- Carries one corner of a robot's lift on a pivot pin and passes the load to a cross beam.
- Datum: the pin's axis, along y; z is up.
- Beam: flat vertical face at x = 20. It can take threads and dowel holes where this part wants them.
- Pin: 12 mm, in two dry bushes of 14 mm outside diameter, pressed in from both sides. Each has a flange 20 mm across and 1 mm thick.
- A fork on the lift straddles the part. Its slot is 18 mm wide and closes at z = 12.5. The fork fills x ±11 and y -31 to 24; the pin's head reaches y = 33.2. On two of the four parts fork and pin are turned round: y -24 to 31, with the head at y = -33.2.
- Load: up to about 4 kN down and 1.2 kN along x, with up to about 3 degrees of swing.
- Four in each robot, 4,000 a year; indoor use.

The load hangs 20 mm off the beam, so the part is a short T: a tongue for the pin and a flange against the beam. It is sawn from S355 bar and milled.

The tongue is 15 mm thick. With two bush flanges it takes 17 of the slot's 18 mm. At 22 mm high it leaves 4 mm of steel above and below the 14 mm eye, and 1.5 mm to the slot's end.

The flange is 100 mm wide, because its two M8 screws must clear fork and pin head: at y ±41 their heads stay 1.3 mm from the pin's. Its 7 mm thickness leaves 2 mm to the fork. The screws sit 2 mm above the axis, for more leverage against tipping. A 6 mm dowel on the axis sets the position, so the screw holes can be 9 mm.

The flange between tongue and screws works hardest, and needs a load test.

The part in FreeCAD (millimetres):

```python
"""Pivot lug."""

import FreeCAD as App
import Part
from FreeCAD import Vector

PIVOT_REACH, PIVOT_TONGUE, PIVOT_FLANGE, PIVOT_BOLTS = 20, 15, (100, 7), [(-41, 2), (41, 2)]
PIVOT_R = 11
PIVOT_BUSH = (14, 7, 20, 1)
CLEAR = {3: 3.4, 4: 4.5, 5: 5.5, 6: 6.6, 8: 9}
DOWEL_D = 6
DOWEL_TIGHT = 5.98
FRONT = Vector(1, 0, 0)
LEFT = Vector(0, 1, 0)
RIGHT = Vector(0, -1, 0)


def hole(mouth, way, d, depth):
    """Cutter for a hole into a face that looks along way."""
    return Part.makeCylinder(d / 2, depth, mouth, way * -1)


def lead_in(mouth, way, d, sink):
    """Cutter for a 90 degree countersink or lead-in of diameter sink."""
    return Part.makeCone(sink / 2, d / 2, (sink - d) / 2, mouth, way * -1)


def make_pivot_lug():
    """About its pin, which lies along y; its flange is dowelled and bolted to the cross beam at +x."""
    width, thick = PIVOT_FLANGE
    back = Vector(PIVOT_REACH, 0, 0)
    flange = Part.makeBox(thick, width, 2 * PIVOT_R, Vector(PIVOT_REACH - thick, -width / 2, -PIVOT_R))
    tongue = Part.makeBox(PIVOT_REACH + PIVOT_R, PIVOT_TONGUE, 2 * PIVOT_R, Vector(-PIVOT_R, -PIVOT_TONGUE / 2, -PIVOT_R))
    lug = flange.fuse(tongue).removeSplitter()

    for y, z in PIVOT_BOLTS:
        lug = lug.cut(hole(back + Vector(0, y, z), FRONT, CLEAR[8], thick))

    lug = lug.cut(hole(back, FRONT, DOWEL_TIGHT, 8))
    lug = lug.cut(lead_in(back, FRONT, DOWEL_TIGHT, DOWEL_D + 1))

    lug = lug.cut(hole(LEFT * (PIVOT_TONGUE / 2), LEFT, PIVOT_BUSH[0], PIVOT_TONGUE))
    for way in (LEFT, RIGHT):
        lug = lug.cut(lead_in(way * (PIVOT_TONGUE / 2), way, PIVOT_BUSH[0], PIVOT_BUSH[0] + 1))
    return lug


result = make_pivot_lug()
Part.show(result)
```
